A vehicle's lift screw is turned by a gearmotor through one pair of spur gears. Design the small gear; the large one will be cut to match it.

- Shafts: 75 mm apart. Ratio 1:2, slowing down.
- Motor shaft: 14 mm diameter, 19.5 mm long from its shoulder, with a 5 x 5 x 18 mm key. An M5 screw with a 22 mm washer in the shaft's end clamps the gear against the shoulder.
- Torque: 6 Nm in use, 12 Nm at peak, in both directions, at up to 600 rpm.
- Greased by hand at service; no oil bath.
- Yearly need: 1,500.

With 75 mm between the shafts and a ratio of 1:2, the pitch diameters are 50 and 100 mm. Module 2 fits with 25 and 50 teeth; module 1.5 would not give a whole number.

At peak the teeth carry 12 / 0.025 = 480 N. Over a 20 mm face that is 480 / (20 × 2 × 0.34) = 35 MPa at the root, so wear matters more than strength. I take 42CrMo4 bar that is already quenched and tempered: it resists wear under grease, and it needs no hardening after hobbing that could distort the teeth.

The gear is 20 mm wide, half a millimetre more than the shaft, so the washer clamps the gear and not the shaft's end. The keyway is broached 2.3 mm above the 14 mm bore and leaves 13 mm of metal to the tooth roots. Teeth are cut 0.12 mm thin for backlash.

The part in CadQuery (millimetres):

```python
"""Pinion."""

import math
import cadquery as cq

MODULE = 2
PINION_TEETH = 25
GEAR_W = 20
BACKLASH = 0.12


def polar(radius, angle):
    return radius * math.cos(math.radians(angle)), radius * math.sin(math.radians(angle))


def eye(diameter, thickness, edge=0.5):
    """Reamed H7 hole with a lead-in at both mouths."""
    r = diameter / 2
    return (
        cq.Workplane("XZ")
        .polyline([(0, 0), (r + edge, 0), (r, edge), (r, thickness - edge), (r + edge, thickness), (0, thickness)])
        .close()
        .revolve(360, (0, 0), (0, 1))
    )


def gear_outline(teeth):
    """Involute teeth of 20 degrees; one points along x."""
    pitch = MODULE * teeth / 2
    base, root, tip = pitch * math.cos(math.radians(20)), pitch - 1.25 * MODULE, pitch + MODULE

    def involute(r):
        a = math.acos(min(base / r, 1))
        return math.tan(a) - a

    def half(r):
        return math.degrees((math.pi * MODULE / 2 - BACKLASH) / (2 * pitch) + involute(pitch) - involute(r))

    def point(r, side, tooth):
        return polar(r, 360 * tooth / teeth + side * half(r))

    outline = cq.Workplane("XY").moveTo(*point(root, -1, 0))
    for k in range(teeth):
        if k > 0:
            outline = outline.lineTo(*point(root, -1, k))
        outline = (
            outline.lineTo(*point(base, -1, k))
            .threePointArc(point(pitch, -1, k), point(tip, -1, k))
            .lineTo(*point(tip, 1, k))
            .threePointArc(point(pitch, 1, k), point(base, 1, k))
            .lineTo(*point(root, 1, k))
        )
    return outline.close()


KEY_W = 5
KEY_RISE = 2.3
PINION_BORE = 14
teeth = PINION_TEETH
bore = PINION_BORE
width = GEAR_W

# DIN 6885 keyway
keyway = cq.Workplane("XY").box(bore / 2 + KEY_RISE, KEY_W, width, centered=(False, True, False))

result = gear_outline(teeth).extrude(width).cut(eye(bore, width)).cut(keyway)
```
